- Front ring of a duct crawler's 6 W lamp: it holds the glass and unscrews to reach the LED.
- Distances forward from a shoulder on the lamp housing, 50 mm in diameter:
  - M47 x 1 male thread, ending at the housing's nose at 7.1 mm;
  - toughened glass, 45 x 3 mm, from 7.3 to 10.3 mm when its O-ring is rightly squeezed. The ring lies in the nose, and the glass must not touch metal there;
  - PTFE washer, 45 mm outside, 42 mm inside, 0.5 mm thick, in front of the glass.
- The reflector's mouth is 35 mm wide, and 37 mm over its wall.
- The deck lies 26 mm below the lamp's axis. A strap on it, 3 mm thick, begins 11.5 mm to one side.
- The lamp leads the way, so it gets knocked. Dust and damp, IP54.
- One a vehicle, 120 a year.

The seal must not depend on how hard someone tightens the ring. So the bezel stops on the housing's shoulder, and its depth alone sets the glass: 12 mm long with a 1.2 mm lip puts the lip's inner face at 10.8 mm, just in front of the washer.

The lip's opening is 42 mm, wider than the reflector, and covers 1.5 mm of the glass all round. A bore of 45.3 mm centres the glass at its front edge. Behind that it widens to 45.9 mm, then to the thread. The washer lets the bezel turn without dragging the glass round on its O-ring.

The outside is 50 mm, flush with the housing. That leaves 1 mm above the deck and a little less over the strap, so the wall outside the thread stays at 1.5 mm.

It is turned from 6061-T6, tumbled and painted, with the thread masked. The front edge has a 0.7 mm chamfer.

The part in build123d (millimetres):

```python
"""Lamp bezel. Its front face is z = 0 and looks to +z; the housing's shoulder, the brief's datum, lies at z = -12."""

from build123d import *

LEAD = 0.3  # lead-in chamfer of seats and spigots
LAMP_D = 50
APERTURE_D = 42
LIP_T = 1.2
LAMP_BEZEL_L = 12
LAMP_THREAD = 47
LAMP_BORE = 45.9
LAMP_GLASS_T = 3
GLASS_BORE, GLASS_BORE_AT, SLIP_RING_T, GLASS_LIFT = 45.3, 3.4, 0.5, 0.2  # the bezel centres the glass and turns on a PTFE ring
NOSE_AT = LIP_T + SLIP_RING_T + LAMP_GLASS_T + GLASS_LIFT


def section(points):
    """Half section of a round piece, from (radius, z) corners."""
    with BuildSketch(Plane.XZ) as sketch:
        with BuildLine():
            Polyline(*points, close=True)
        make_face()
    return sketch.sketch


LAMP_BEZEL_BORE = [(LAMP_THREAD / 2, -LAMP_BEZEL_L), (LAMP_THREAD / 2, -NOSE_AT + 0.4), (LAMP_BORE / 2, -NOSE_AT + 0.4), (LAMP_BORE / 2, -GLASS_BORE_AT - LEAD),
                   (GLASS_BORE / 2, -GLASS_BORE_AT), (GLASS_BORE / 2, -LIP_T), (APERTURE_D / 2, -LIP_T), (APERTURE_D / 2, 0)]
points = [*LAMP_BEZEL_BORE, (LAMP_D / 2 - 0.7, 0), (LAMP_D / 2, -0.7), (LAMP_D / 2, -LAMP_BEZEL_L)]

with BuildPart() as piece:
    revolve(section(points), Axis.Z)

result = piece.part
```
